A pool robot's lid is opened by lifting a latch on its nose. You design the visible upper piece, which turns on a pin and carries the hooked lever below it.

Use the pin's axis and the lid's centre line as datum. The pin is 3 mm across and 72 mm long. It turns in the lid and must be held by your part, for which it has a short knurl 12 mm from one end. A spring takes up the middle 14 mm of it.

The lever bolts on with two 2.9 x 9.5 mm screws from behind, through its 2.4 mm wall, at x = ±15. Its seat is an upright face 14 mm ahead of the pin, and the screws lie 14.5 mm below the pin. The recess in the lid is 66 mm wide. The outside should continue the lid's curve, from 9 mm behind and 8.5 mm above the pin, through a point 11 mm ahead and level with it, to 29 mm ahead and 19 mm below.

Wet fingers pull it up through 100 degrees. It lives in sun and chlorine.

The part is seen, touched and left in the sun, which points to ASA, injection moulded.

It is a curved plate 2.4 mm thick on the given arc and about 63 mm wide, so it clears the recess by roughly 1.5 mm on each side. The two rear corners are rounded in plan.

Two ears at x = ±24 reach the pin and leave the middle free for the spring. Set that far apart, they hold the latch square when it is pulled at one corner. Each ends in an eye of 4 mm radius. The holes are 2.98 mm, slightly under the pin. That 0.02 mm is less than a moulded hole's scatter, about 0.05 mm either way, so it is the knurl, pressed into one ear, that grips the pin here and makes it turn in the lid.

Two bosses run back to the lever's seat, tapering from 6.6 mm across at the plate to 6.3 mm. Their screw holes are blind, 7.7 mm deep, so no hole shows on the outer face. Sink marks can: the ears are about 3 mm thick on a 2.4 mm plate, where 1.4 mm would keep the face clean, and the bosses are solid at their roots. The mould's outer face needs a grain to mask them. Side pins in the mould form the ears' holes, since these lie across its opening direction.

The model, in CadQuery:

```python
"""Latch pad. The pin's axis lies at y = -120, z = 258, and the lid's centre line at x = 0; the front is toward -y, and z is up."""

import math
import cadquery as cq

DRAFT = 1
PILOT = 0.8
LATCH_Y, LATCH_Z, LATCH_HALF, LATCH_PIN = -120, 258, 31.5, (3, 72)
LATCH_EAR_X, LATCH_PIN_PRESS = 24, 0.02
LATCH_ARC = [(-111, 266.5), (-131, 258), (-149, 239)]
LATCH_SCREWS, LATCH_SEAT, LATCH_SCREW_Z = (-15, 15), -134, 243.5


def lean(height, draft=DRAFT):
    return abs(height) * math.tan(math.radians(draft))


def peg(at, d, length, way, draft=DRAFT):
    """A boss, pin or hole of diameter d at its foot, which narrows along its way."""
    return cq.Solid.makeCone(d / 2, d / 2 - lean(length, draft), length, cq.Vector(*at), cq.Vector(*way))


def pilot(at, d, deep, way):
    return peg(at, PILOT * d, deep, way, 0.55)


def under_latch_arc(lower, half):
    """What lies under the latch's curve."""
    start, mid, end = LATCH_ARC
    top = cq.Edge.makeThreePointArc(*[cq.Vector(*p) for p in LATCH_ARC])
    a = cq.Vector(*start) - top.tangentAt(0) * 15
    b = cq.Vector(*end) + top.tangentAt(1) * 30
    outline = (
        cq.Workplane("YZ")
        .moveTo(*start)
        .threePointArc(mid, end)
        .lineTo(b.x, b.y)
        .lineTo(b.x, 180)
        .lineTo(a.x, 180)
        .lineTo(a.x, a.y)
        .close()
    )
    if lower:
        outline = outline.offset2D(-lower, "intersection")
    return outline.extrude(half, both=True)


def latch_plan():
    rear, front = LATCH_ARC[0][0], -175
    wide, narrow = LATCH_HALF + 0.25, LATCH_HALF - 0.4
    return (
        cq.Workplane("XY", origin=(0, 0, 200))
        .polyline([(wide, front), (narrow, rear), (-narrow, rear), (-wide, front)])
        .close()
        .extrude(80)
        .edges("|Z")
        .fillet(12)
    )


def ear(x):
    """An ear for the pin, which grows thinner toward the rear."""
    outline = (
        cq.Workplane("YZ", origin=(x - 2, LATCH_Y, LATCH_Z))
        .circle(4)
        .extrude(4)
        .union(
            cq.Workplane("YZ", origin=(x - 2, LATCH_Y, LATCH_Z))
            .polyline([(0, -4), (0, 12), (-20, 12), (-20, -4.4)])
            .close()
            .extrude(4)
        )
    )
    less = 2 * lean(141 - 115, 0.6)
    drafted = (
        cq.Workplane("XZ", origin=(x, -141, 262.5))
        .rect(3.4, 25)
        .workplane(offset=115 - 141)
        .rect(3.4 - less, 25 - less)
        .loft(ruled=True)
    )
    return outline.intersect(drafted)


inside = ear(LATCH_EAR_X).union(ear(-LATCH_EAR_X))
for x in LATCH_SCREWS:
    inside = inside.union(peg((x, -155, LATCH_SCREW_Z), 7, 155 + LATCH_SEAT, (0, 1, 0)))
inside = inside.intersect(under_latch_arc(1.2, 40))

cap = (
    under_latch_arc(0, 40)
    .cut(under_latch_arc(2.4, 41))
    .union(inside)
    .intersect(latch_plan())
    .cut(cq.Workplane("XY", origin=(0, -145, 170)).rect(80, 110).extrude(LATCH_ARC[-1][1] + 0.5 - 170))
)
for x in LATCH_SCREWS:
    cap = cap.cut(pilot((x, LATCH_SEAT, LATCH_SCREW_Z), 2.9, 7.7, (0, -1, 0)))
cap = cap.cut(
    cq.Workplane("YZ", origin=(-40, LATCH_Y, LATCH_Z))
    .circle((LATCH_PIN[0] - LATCH_PIN_PRESS) / 2)
    .extrude(80)
)

result = cap
```
